At the end of a sack-stacking robot's arm hangs a housing that carries the gripper's turning drive. Datum: the wrist pivot, x forward, y across, z up.

- Forearm tip: 122 wide, centred on y 0, on a flanged shaft. The shaft needs 55 mm bores, and six M8 on 75 in the face at y -135.
- Levelling rod: its flanged 55 mm pin at x 310, z 250 enters from y 85, before the motor is mounted, and needs six M8 on 75 in that face; the rod's eye starts at y 159. Up to 7 kN at rest.
- Reducer on a vertical axis at x 250: 182 pilot, seat z -60 facing down, eight M10 on 204.
- Motor at x 360: face z 45, 110 spigot, four M8 on 145. Its pinion drives a gear, 172 across, on the reducer's axis, in grease.
- Tool flange: 200 across, z -125 to -105. The gripper's plate, 330 by 290, lies under it.
- Roof, on the reducer's axis: the gear's bearing, 65 across, slides in from below. A tube, 40 across, turns with the flange and leaves through a seal, 56 across and 7 deep, at z 45.
- On the roof, z 42: a junction box on two M6 at x 190 and 290, y -83, and a rotary union's strap on one M6 at x 189, y 0.
- Conduit tray: two M6 from below at x 175 and 265, y -148, in faces at z -44.
- Zero mark of the turning drive: two M3, 20 apart, in the skirt's rear.

Load 180 kg at the flange; torque 1,225 N m peak. Dusty. 120 a year.

The gears need a closed grease room, and the pivot and the rod's pin must keep their places relative to the drive. One cored ductile iron casting gives both; it is milled from four sides.

The body is a bowl with 12 mm walls round the gear room. The motor stands on the room's roof, inside the bowl's rim. Below, a 262 mm skirt surrounds the reducer and ends at z -123, so it shields the gap round the tool flange from dust.

Two lugs, each 70 thick, straddle the forearm with 4 mm to spare on either side, and webs join them to the bowl. A strut 36 thick rises to the rod's boss, which is 70 long and leaves 4 mm to the rod's eye. Threads in the roof and the floor let grease in and out.

CAD program (build123d, mm):

```python
"""Wrist housing."""

import math
from functools import cache
from typing import NamedTuple
from build123d import *

FRONT_SIDE = (310, 250)
FLANGE_OUT, FLANGE_DOWN = 250, 125  # from the wrist pivot
FRONT_ROD_Z = -194
DRAFT, STOCK, LEAD = 1.5, 4, 1  # of castings: degrees, machining stock, lead-in of seats
RIM_BREAK = 1
CAST_ROUND = 2
PLAY = 0.03  # added to the seat in which the gear bearing's outer ring slides
SNUG = 0.01
PITCH = {3: 0.5, 4: 0.7, 5: 0.8, 6: 1, 8: 1.25, 10: 1.5, 12: 1.75, 16: 2, 20: 2.5, 24: 2}  # M24 has the fine pitch
CORD, GROOVE_WIDE, GROOVE_DEEP = 2.5, 3, 2  # O-rings are squeezed 20% and fill 82% of their grooves
TOOLING, FLAT = 8.5, 4  # holes by which the large castings are screwed to the machine's table, and flats that they stand on
MARK_SCREWS = [(-10, 0), (10, 0)]
EYE_D = 114
EYE_HALF = 35
EYE_GAP = 4
BOSS = 70
PIN_BODY = 55
PIN_PCD = 75
BOWL_OUTLINE = [(140, -108, 30), (338, 0, 140), (140, 108, 30)]
BOWL_FLOOR, BOWL_DECK, BOWL_ROOM, BOWL_RIM, BOWL_WALL = -52, 45, 20, 185, 10
WRIST_SKIRT, WRIST_SEAT, WRIST_RING = 262, -60, -28
FORK_IN, FORK_OUT, STRUT_Y, STRUT_WIDE = 65, 135, (100, 136), 52
ROD_BOSS_Y = -FRONT_ROD_Z - EYE_HALF - EYE_GAP - BOSS
WRIST_BOX_AT = (240, -88)
TRAY_Z = -44
TRAY_SCREWS = [(175, -148), (265, -148)]
UNION_FOOT = -61


class Reducer(NamedTuple):
    """A cycloidal reducer. z = 0 is its seat in the housing, and the output face lies toward +z."""
    pilot: float
    flange: float
    flange_t: float
    back: float
    out: float
    carrier: float
    case_screws: tuple  # circle, count, thread
    carrier_screws: tuple
    hollow: float
    dowel: float  # from the axis


class Motor(NamedTuple):
    """A servo motor. z = 0 is its flange's face, and the shaft points to -z."""
    square: float
    long: float
    flange_t: float
    spigot: float
    pcd: float
    screw: int
    shaft: float
    shaft_long: float
    collar: float
    key: tuple  # wide, high, long
    end_screw: int
    o_ring: float


class GearPair(NamedTuple):
    """A motor's pinion and the centre gear on a hollow reducer's input sleeve."""
    module: float
    pinion: int
    wheel: int
    wide: float
    sleeve: tuple  # flange, its thickness, its face from the reducer's seat
    screws: tuple
    hub: tuple  # diameter, height of the bearing's seat
    bearing: tuple
    tube: tuple  # outside, inside
    seal: tuple

    @property
    def centres(self):
        return self.module * (self.pinion + self.wheel) / 2

    @property
    def journal(self):
        return self.bearing[0] + SNUG


RV50C = Reducer(182, 222, 25, 38, 49, 140, (204, 8, 10), (124, 8, 10), 42, 0)
SMALL = Motor(130, 275, 12, 110, 145, 8, 22, 58, 10, (6, 6, 36), 6, 118)
WRIST_GEARS = GearPair(2, 26, 84, 20, (84, 8, 48), (70, 4, 5), (56, 38), (50, 65, 7), (40, 32), (40, 56, 7))
MIDDLE = [(0, 0)]


def polar(r, degrees):
    return r * math.cos(math.radians(degrees)), r * math.sin(math.radians(degrees))


def circle(pcd, count, start=0, at=(0, 0)):
    return [(at[0] + x, at[1] + y) for x, y in (polar(pcd / 2, start + 360 * k / count) for k in range(count))]


def face(origin, out, x=(1, 0, 0)):
    """The plane of a face that looks toward `out`."""
    return Plane(origin, x_dir=x, z_dir=out)


def above(z, at=(0, 0)):
    return face((*at, z), (0, 0, 1))


def below(z, at=(0, 0)):
    return face((*at, z), (0, 0, -1))


def lathed(*profile):
    """The solid that a closed run of (diameter, z) sweeps about z."""
    with BuildPart() as part:
        with BuildSketch(Plane.XZ):
            Polygon(*[(d / 2, z) for d, z in profile], align=None)
        revolve(axis=Axis.Z)
    return part.part


class Bores(NamedTuple):
    """Equal holes, seats or spot faces, which run from a face into the metal."""
    face: Plane
    at: list
    d: float
    depth: float
    lead: float = 0
    thread: str = ""  # "blind" or "through"

    @property
    def places(self):
        return [self.face.location * Pos(*xy) for xy in self.at]

    @property
    def mouths(self):
        return [place.position for place in self.places]

    def cutters(self):
        run = [(self.d + 2 * self.lead, 0), (self.d, -self.lead)] if self.lead else [(self.d, 0)]
        run, end = run + [(self.d, -self.depth)], -self.depth
        if self.thread == "blind":
            core, end = self.d - PITCH[self.d], end - 3 * PITCH[self.d]
            run += [(core, -self.depth), (core, end)]
        cutter = lathed((0, 0), *run, (0, end))
        return [place * cutter for place in self.places]


class Groove(NamedTuple):
    """An O-ring's groove, which runs from a face into the metal."""
    face: Plane
    outer: float
    inner: float
    depth: float

    @property
    def middle(self):
        return self.face.location * Pos(0, 0, -self.depth / 2)

    def cutters(self):
        return [self.face.location * lathed((self.inner, 0), (self.inner, -self.depth), (self.outer, -self.depth), (self.outer, 0))]


def face_groove(on, inside):
    return Groove(on, inside + CORD + GROOVE_WIDE, inside + CORD - GROOVE_WIDE, GROOVE_DEEP)


def motor_groove(on, motor):
    return face_groove(on, motor.o_ring)


def tapped(on, at, d, depth):
    return Bores(on, at, d, depth, thread="blind")


def tapped_through(on, at, d, depth):
    return Bores(on, at, d, depth, thread="through")


def faced(on, d, at=MIDDLE, stock=STOCK):
    """The stock that is milled off a cast face."""
    return Bores(on.offset(stock), at, d, stock)


def bore(*features):
    """Takes the features out of the part that is being built."""
    add([cutter for feature in features for cutter in feature.cutters()], mode=Mode.SUBTRACT)


def belt(wheels, inset=0):
    """The outline of a belt laid anticlockwise round wheels (x, y, radius); a negative radius presses it in."""
    hubs, runs, edges = [(Vector(x, y), r - inset) for x, y, r in wheels], [], []
    for (a, ra), (b, rb) in zip(hubs, hubs[1:] + hubs[:1]):
        way, sine = (b - a).normalized(), (ra - rb) / (b - a).length
        out = way * sine + Vector(way.Y, -way.X) * math.sqrt(1 - sine * sine)
        runs.append((a + out * ra, b + out * rb))
    for (p, q), (r, _) in zip(runs, runs[1:] + runs[:1]):
        edges += [Edge.make_line(p, q), Edge.make_tangent_arc(q, q - p, r)]
    return Face(Wire(edges))


def oblong(x0, x1, y0, y1, r):
    """Wheels for a rectangle with round corners."""
    return [(x1 - r, y0 + r, r), (x1 - r, y1 - r, r), (x0 + r, y1 - r, r), (x0 + r, y0 + r, r)]


def slab(wheels, z0, z1, edge=0, inset=0):
    """A cast body on a belt outline, drafted both ways from the parting at z = 0, with rounded edges."""
    with BuildPart() as part:
        extrude(belt(wheels, inset), z1, taper=DRAFT)
        add(extrude(belt(wheels, inset), -z0, taper=DRAFT, mode=Mode.PRIVATE).mirror(Plane.XY))
        if edge:
            ends = part.faces().sort_by(Axis.Z)
            fillet(ends[0].edges() + ends[-1].edges(), edge)
    return part.part


def slope(high):
    return abs(high) * math.tan(math.radians(DRAFT))


def flank(at, angle, z, turn=0):
    """At height z, the drafted side of a slab whose outline passes through `at` and looks along `angle`. Its x is level, until turned."""
    out = Vector(*polar(1, angle))
    on = face(Vector(*at, z) - out * slope(z), out + Vector(0, 0, math.copysign(slope(1), z)), (*polar(1, angle + 90), 0))
    return Plane(on.location * Rot(0, 0, turn))


def boss(d, z0, z1, at=(0, 0)):
    """A round cast boss, d across at the parting."""
    waist = [(d, 0)] if z0 < 0 < z1 else []
    return Pos(*at) * lathed((0, z0), (d - 2 * slope(z0), z0), *waist, (d - 2 * slope(z1), z1), (0, z1))


def round_end(body, end, axis=Axis.Z):
    """Rounds the edge of a boss's lower (0) or upper (-1) end, which stays as cast."""
    return body.fillet(CAST_ROUND, body.faces().sort_by(axis)[end].edges())


def chamfer_end(body, end, axis=Axis.Z, left=CAST_ROUND):
    """Chamfers such an end that is faced later, so that some of the chamfer is left when the stock is gone."""
    return body.chamfer(STOCK + left, None, body.faces().sort_by(axis)[end].edges())


def sharp_edges(body):
    """Where two faces don't run into each other smoothly."""
    sides = {}
    for side in body.faces():
        for edge in side.edges():
            sides.setdefault(edge, []).append(side.normal_at(edge @ 0.5))
    return [edge for edge, normals in sides.items() if normals[0].get_angle(normals[-1]) > 20]


def recess(wheels, floor, top, edge, inset=0, draft=6):
    """A drafted pocket from its floor up past `top`."""
    with BuildPart() as part:
        extrude(Pos(0, 0, top + 1) * belt(wheels, inset), top + 1 - floor, dir=(0, 0, -1), taper=draft)
        fillet(part.faces().sort_by(Axis.Z)[0].edges(), edge)
    return part.part


def block(x0, x1, y0, y1, z0, z1):
    return Solid.make_box(x1 - x0, y1 - y0, z1 - z0, Plane((x0, y0, z0)))


def prism(outline, on, z0, z1):
    """A belt outline drawn on a plane and run from z0 to z1 along its normal."""
    return Solid.extrude(on.offset(z0).location * belt(outline), on.z_dir * (z1 - z0))


def disc(d):
    return Face(Wire.make_circle(d / 2))


CORED = 10  # a seat is cast so much smaller across


def screw_circle(pattern, at=(0, 0)):
    pcd, count, _ = pattern
    return circle(pcd, count, 180 / count, at)


def motor_screws(motor):
    return circle(motor.pcd, 4, 45)


PIN_SCREWS = circle(PIN_PCD, 6)


def pin_seat(name, on, long):
    """A boss's face, bore and threads for a flanged pin."""
    return {f"{name} face": faced(on, EYE_D + 4), f"{name} bore": Bores(on, MIDDLE, PIN_BODY, long + 1, LEAD), f"{name} screws": tapped(on, PIN_SCREWS, 8, 18)}


def mark_seat(on):
    """Threads for a zero mark, a small plate that shows the drive's zero. Its nick points to -y of the seat's own plane, which is down here."""
    return tapped(on, MARK_SCREWS, 3, 8)


def core_pin(d, z0, z1, at=(0, 0)):
    return Solid.make_cylinder(d / 2, z1 - z0, Plane((*at, z0)))


PRINT = 40  # cores run so far out of the metal
GEAR_FLOAT = 1  # over the outer ring of a centre gear's bearing, which slides in its seat
FLANGE_AT, WRIST_MOTOR_AT = (FLANGE_OUT, 0), (FLANGE_OUT + WRIST_GEARS.centres, 0)
WRIST_BOX_SCREWS = [(WRIST_BOX_AT[0] + x, WRIST_BOX_AT[1] + 5) for x in (-50, 50)]
WRIST_GREASE = [(142, 86), (452, 0)]
UNION_SCREW, WRIST_NIB = [(FLANGE_OUT + UNION_FOOT, 0)], FLANGE_OUT - WRIST_SKIRT / 2 - 6
DECK_BOSSES, MOTOR_PAD = [(168, WRIST_MOTOR_AT), (86, FLANGE_AT), *[(22, at) for at in WRIST_BOX_SCREWS + UNION_SCREW]], (65, 65)
SKIRT_END = 2 - FLANGE_DOWN


def sideways(y, way, at=(0, 0)):
    return face((at[0], y, at[1]), (0, way, 0))


WRIST_CUTS = {
    "skirt": faced(below(SKIRT_END, FLANGE_AT), WRIST_SKIRT + 8),
    "reducer face": faced(below(WRIST_SEAT, FLANGE_AT), RV50C.flange + 4),
    "reducer pilot": Bores(below(WRIST_SEAT, FLANGE_AT), MIDDLE, RV50C.pilot, WRIST_RING - WRIST_SEAT + 1, LEAD),
    "reducer screws": tapped(below(WRIST_SEAT, FLANGE_AT), screw_circle(RV50C.case_screws), 10, 18),
    "gear bearing": Bores(below(BOWL_ROOM, FLANGE_AT), MIDDLE, WRIST_GEARS.bearing[1] + PLAY, 10 + GEAR_FLOAT, LEAD),
    "motor face": faced(above(BOWL_DECK, WRIST_MOTOR_AT), 184),
    "seal face": faced(above(BOWL_DECK, FLANGE_AT), 90),
    "spigot": Bores(above(BOWL_DECK, WRIST_MOTOR_AT), MIDDLE, SMALL.spigot, BOWL_DECK - BOWL_ROOM + 1, LEAD),
    "motor screws": tapped(above(BOWL_DECK, WRIST_MOTOR_AT), motor_screws(SMALL), SMALL.screw, 16),
    "groove": motor_groove(above(BOWL_DECK, WRIST_MOTOR_AT), SMALL),
    "seal": Bores(above(BOWL_DECK, FLANGE_AT), MIDDLE, WRIST_GEARS.seal[1], WRIST_GEARS.seal[2], LEAD),
    "box screws": tapped(above(BOWL_DECK - 3), WRIST_BOX_SCREWS, 6, 11),
    "union screw": tapped(above(BOWL_DECK - 3), UNION_SCREW, 6, 11),
    "tray screws": tapped(below(TRAY_Z), [(x, -y) for x, y in TRAY_SCREWS], 6, 14),
    "mark": mark_seat(flank((WRIST_NIB, 0), 180, SKIRT_END + 9)),
    "grease": tapped_through(above(BOWL_DECK - 3), WRIST_GREASE, 8, BOWL_WALL),
    "drains": tapped_through(below(BOWL_FLOOR), [(x, -y) for x, y in WRIST_GREASE], 8, BOWL_WALL),
    **pin_seat("near fork", sideways(-FORK_OUT, -1), BOSS),
    "far fork face": faced(sideways(FORK_OUT, 1), EYE_D + 4),
    "far fork bore": Bores(sideways(FORK_OUT, 1), MIDDLE, PIN_BODY, BOSS + 1, LEAD),
    **pin_seat("rod boss", sideways(ROD_BOSS_Y, -1, FRONT_SIDE), BOSS),
    "upright tooling": Bores(above(50), [(82, -120)], TOOLING, 100),
    "level tooling": Bores(sideways(STRUT_Y[0], -1), [(120, 124), (210, 195), (315, 150)], TOOLING, 40),
}


@cache
def wrist_casting():
    along = face((0, 0, 0), (0, -1, 0))
    with BuildPart() as part:
        bowl = slab(BOWL_OUTLINE, BOWL_FLOOR, BOWL_RIM + 10)
        add(bowl.fillet(24, bowl.faces().sort_by(Axis.Z)[0].edges()))
        rim = [(60, 58, 10), (270, 148, 100), (520, 235, 10), (520, 300, 10), (60, 300, 10)]
        add(prism(rim, along, -200, 200), mode=Mode.SUBTRACT)
        add(recess(BOWL_OUTLINE, BOWL_DECK - 3, BOWL_RIM + 10, 4, 13, DRAFT), mode=Mode.SUBTRACT)
        fillet([edge for edge in sharp_edges(part.part) if edge.center().Z > BOWL_DECK], CAST_ROUND)
        pad = Pos(*WRIST_MOTOR_AT) * slab(oblong(-MOTOR_PAD[0], MOTOR_PAD[0], -MOTOR_PAD[1], MOTOR_PAD[1], 12), -1, BOWL_DECK + STOCK)
        add([pad, boss(DECK_BOSSES[1][0], 0, BOWL_DECK + STOCK, FLANGE_AT)])
        skirt = lathed((0, SKIRT_END - STOCK), (WRIST_SKIRT - 2, SKIRT_END - STOCK), (WRIST_SKIRT + 2, -70), (WRIST_SKIRT + 8, -20), (0, -20))
        add(Pos(*FLANGE_AT) * chamfer_end(skirt, 0, left=RIM_BREAK))
        loft([Pos(FLANGE_OUT, 0, SKIRT_END + 8) * disc(WRIST_SKIRT - 24), Pos(FLANGE_OUT + 52, 0, BOWL_FLOOR + 6) * disc(WRIST_SKIRT - 10)], ruled=True)  # blends the skirt into the bowl's nose
        add(slab(oblong(WRIST_NIB, WRIST_NIB + 22, -22, 22, 5), SKIRT_END + 1, 1))  # seat of the zero mark
        add([slab(oblong(x - 12, x + 12, y - 12, y + 50, 8), TRAY_Z, 4) for x, y in TRAY_SCREWS])
        for side in (-1, 1):
            web = slab(oblong(0, 150, *sorted((side * 104, side * 134)), 6), -44, 44, 4)
            lug = slab(oblong(-70, 70, *sorted((side * FORK_IN, side * (FORK_OUT + STOCK))), 6), -60, 60) & prism([(-0.5, 0, 54), (0.5, 0, 54)], along, -200, 200)
            add([web, lug])
        x, z = FRONT_SIDE
        strut = prism([(0, 30, STRUT_WIDE / 2), (x - 15, z + 12, STRUT_WIDE / 2)], along, -STRUT_Y[1], -STRUT_Y[0])
        post = prism([(x, 30, 34), (x + 5, z, 28)], along, -STRUT_Y[1] + 2, -STRUT_Y[0] - 8)
        add([strut.fillet(6, [e for f in strut.faces().filter_by(Axis.Y) for e in f.edges()]), post])
        rod_boss = chamfer_end(Solid.make_cylinder(EYE_D / 2, BOSS + STOCK, sideways(ROD_BOSS_Y - STOCK, 1, FRONT_SIDE)), 0, Axis.Y)
        add(round_end(rod_boss, -1, Axis.Y) & block(0, 500, 0, 500, 0, z + EYE_D / 2 - FLAT))
    return part.part


@cache
def wrist_room():
    skirt, ring, pilot = WRIST_SKIRT - 2 * BOWL_WALL - 2, WRIST_SEAT - STOCK, RV50C.pilot - CORED
    with BuildPart() as part:
        add(slab(BOWL_OUTLINE, BOWL_FLOOR + BOWL_WALL, BOWL_DECK - 3 - BOWL_WALL, 14, BOWL_WALL + 2))
        add([core_pin(WRIST_SKIRT - 6, BOWL_FLOOR, WRIST_RING, FLANGE_AT), *[core_pin(d, BOWL_ROOM, BOWL_DECK, at) for d, at in DECK_BOSSES]], mode=Mode.SUBTRACT)
        add(Pos(*FLANGE_AT) * lathed((0, SKIRT_END - PRINT), (skirt, SKIRT_END - PRINT), (skirt, ring - 4), (skirt - 8, ring), (pilot, ring), (pilot, 0),
                                     (56, 0), (56, 33), (48, 35), (48, BOWL_DECK + PRINT), (0, BOWL_DECK + PRINT)))
        add(core_pin(SMALL.spigot - CORED, 0, BOWL_DECK + PRINT, WRIST_MOTOR_AT))
    pins = [Solid.make_cylinder((PIN_BODY - CORED) / 2, long, sideways(y, 1, at)) for y, long, at in
            ((-FORK_OUT - PRINT, 2 * (FORK_OUT + PRINT), (0, 0)), (ROD_BOSS_Y - 20, BOSS + 40, FRONT_SIDE))]
    return [part.part, *pins]


casting = wrist_casting()
room = wrist_room()
features = WRIST_CUTS

with BuildPart() as part:
    add(casting)
    add(room, mode=Mode.SUBTRACT)
    bore(*features.values())

result = part.part
```
